Design the main member of the lower arm in a parallelogram lifting arm. Its two pivots are 1,800 mm apart; measure from the inner one. At each end a welded neck, nominally 114.0 mm square outside and milled to suit the gauged mouth of the member, carries the pivot's bearings. The necks reach from the pivots to 170 mm inward, and must be able to slide in the member until a jig has set the pivot distance. At 555 mm a 25 mm pin crosses the arm level, through a 60 mm round pad welded on each side. Links on this pin tie the arm to the upper one, so it shares that arm's bending, with up to about 4 kNm at the pin. With the rated load, the arm is pushed along its length with about 34 kN. When the load swings out sideways, the arm is also twisted by about 3 kNm. It works indoors, and we build 100 a year.

Twist decides the section. A 127 × 25 mm flat bar would wind up by more than 5° under 3 kNm. A closed 127 mm square tube with a 6.35 wall turns about 0.3°, at a shear stress of 3,000,000 / (2 × 120.65² × 6.35) = 16 MPa. The 34 kN push adds about 13 MPa at the pin hole. The 4 kNm from the links bends the top and bottom walls with 4,000,000 / 113,000 = 35 MPa, where the push adds 11 MPa. Together with the twist that makes about 55 MPa, against a yield of 355 MPa, so stress is no concern.

This standard S355 tube is nominally 114.3 mm inside, which leaves the 114.0 neck 0.3 mm to slide before it is welded. The mill's tolerances on width and wall are wider than that, and a weld bead runs along the inside. So I have the bead ground off for 80 mm from each end, and each mouth gauged before its neck is milled 0.3 mm smaller. I saw the tube 1,600 mm long, from 100 mm off one pivot to 100 mm off the other, so each neck overlaps it by 70 mm. The only other feature is the 25 mm cross hole, 455 mm from the inner end. It is reamed through tube and pads together after welding, so the pin runs straight.

The model, in build123d:

```python
"""Lower arm tube."""

from build123d import *

T6 = 6.35
ARM_L = 1800
ARM_W, ARM_WALL, TUBE_R, ARM_START = 127, T6, 9.5, 100
TIE_AT = 555
TIE_PIN_D = 25
CLIP_FOOT = 28
HUNG = (Align.CENTER, Align.CENTER, Align.MAX)
X = (1, 0, 0)
Y = (0, 1, 0)


def facing(point, way, across=None):
    """A place whose z points along way."""
    return Plane(point, x_dir=across or (Y if abs(way[0]) > 0.9 else X), z_dir=way).location


def box_section(w, h, wall, r=TUBE_R):
    with BuildSketch() as sketch:
        RectangleRounded(w, h, r)
        RectangleRounded(w - 2 * wall, h - 2 * wall, r - wall, mode=Mode.SUBTRACT)
    return sketch.sketch


def bore(d, depth):
    """A plain hole along -z at each current location."""
    Cylinder(d / 2, depth, align=HUNG, mode=Mode.SUBTRACT)


clips = ()

with BuildPart() as tube:
    extrude(Plane.YZ.offset(ARM_START) * box_section(ARM_W, ARM_W, ARM_WALL), ARM_L - 2 * ARM_START)
    with Locations(facing((TIE_AT, 0, 0), Y)):
        Hole(TIE_PIN_D / 2)
    for x in clips:
        with Locations((x, -CLIP_FOOT, ARM_W / 2)):
            bore(6, 8)

result = tube.part
```
